Two equal gears keep the rotors of a Roots blower from touching. They turn the shafts at the same speed in opposite directions, up to 2000 rpm. We need 800 gears a year.

- Shafts: 135 mm apart, side by side. Each ends in a plain 35 mm seat, 53 mm long with its 3 mm undercut, beyond a 40 mm shoulder.
- Oil cover: its inner wall stands 61.7 mm from that shoulder. The oil lies 60 mm below the shafts, and the gears must splash it about.
- Rotors: the gap between lobes is 0.3 mm cold. Hot, an estimated 0.08 mm remains on either side, and the teeth must touch before the lobes do.
- Setting: the fitter places the lobes with feeler gauges, then fixes the gear at whatever angle results. It must come off again with hand tools.

The motor can put in 165 N·m, and on average about half of that crosses the teeth.

Equal speeds on 135 mm centres need a pitch diameter of 135 mm: module 3 with 45 teeth. The tips reach 70.5 mm and dip 10.5 mm into the oil.

- **Backlash:** 0.1 mm for the pair lets the lobes move 0.05 mm either way from the middle, less than the 0.08 mm left when hot.
- **Hold on the shaft:** a keyway error of 0.1 mm at 17.5 mm radius would become 0.39 mm at the pitch circle, more than the whole lobe gap. The hub instead has a 60 mm seat, 20 mm deep, for a cone locking assembly that grips at any angle. It is rated at 700 N·m and carries about 83 on average.
- **Centring:** the 35 mm bore runs the full 32 mm under the teeth, so the locking assembly need not centre the gear.
- **Teeth:** the mean force is 82.5 / 0.0675 = 1.2 kN.

The gear is turned and hobbed from 31CrMoV9, its flanks finished from the ground bore. Nitriding then hardens them with little distortion, which protects the backlash.

The model, in CadQuery:

```python
"""Timing gear."""

from math import acos, cos, pi, radians, sin, tan
import cadquery as cq

CENTRES = 135  # shaft spacing
MODULE, TEETH, PRESSURE_ANGLE, BACKLASH = 3, 45, 20, 0.1  # the backlash of the pair
GEAR_W = 32
GEAR_BORE = 35
GEAR_HUB_D = 86
LOCK_OD = 60
LOCK_L = 20
GEAR_L = GEAR_W + LOCK_L
QUENCH_R = 1  # inside corners of hardened pieces

PITCH_R = CENTRES / 2


def tooth_gap():
    """The gap between two teeth that lies along x."""
    base, tip, root = PITCH_R * cos(radians(PRESSURE_ANGLE)), PITCH_R + MODULE, PITCH_R - 1.25 * MODULE

    def flank(r):
        """A point of the involute on one side; each gear gives half the backlash."""
        roll = acos(base / r)
        half = (pi * MODULE + BACKLASH) / (4 * PITCH_R) + tan(roll) - roll - tan(radians(PRESSURE_ANGLE)) + radians(PRESSURE_ANGLE)
        return cq.Vector(r * cos(half), r * sin(half), 0)

    side = cq.Edge.makeSpline([flank(r) for r in (root + 1.3, PITCH_R - 1.2, PITCH_R, PITCH_R + 1.6, tip + 0.3)])
    foot = cq.Edge.makeSpline(
        [cq.Vector(root, 0, 0), side.startPoint()],
        tangents=[cq.Vector(0, 1, 0), side.tangentAt(0)],
    )
    end = side.endPoint()
    mouth = cq.Edge.makeLine(end, cq.Vector(end.x, -end.y, 0))
    wire = cq.Wire.assembleEdges([foot, side, mouth, side.mirror("XZ"), foot.mirror("XZ")])
    # one smooth curve from tip to tip
    return cq.Face.makeFromWires(wire).clean()


bore, seat, hub, tip = GEAR_BORE / 2, LOCK_OD / 2, GEAR_HUB_D / 2, PITCH_R + MODULE
blank = (
    cq.Workplane("XZ")
    .moveTo(bore, 0)
    .lineTo(tip, 0)
    .lineTo(tip, GEAR_W)
    .lineTo(hub + 2 * QUENCH_R, GEAR_W)
    .tangentArcPoint((hub, GEAR_W + 2 * QUENCH_R), relative=False)
    .lineTo(hub, GEAR_L)
    .lineTo(seat, GEAR_L)
    .lineTo(seat, GEAR_W + QUENCH_R)
    .tangentArcPoint((seat - QUENCH_R, GEAR_W), relative=False)
    .lineTo(bore, GEAR_W)
    .close()
    .revolve(360, (0, 0), (0, 1))
)

gap = cq.Solid.extrudeLinear(tooth_gap(), cq.Vector(0, 0, GEAR_W))
gaps = cq.Workplane("XY").polarArray(0, 0, 360, TEETH).eachpoint(lambda loc: gap.moved(loc))
gear = blank.cut(gaps)

result = gear
```
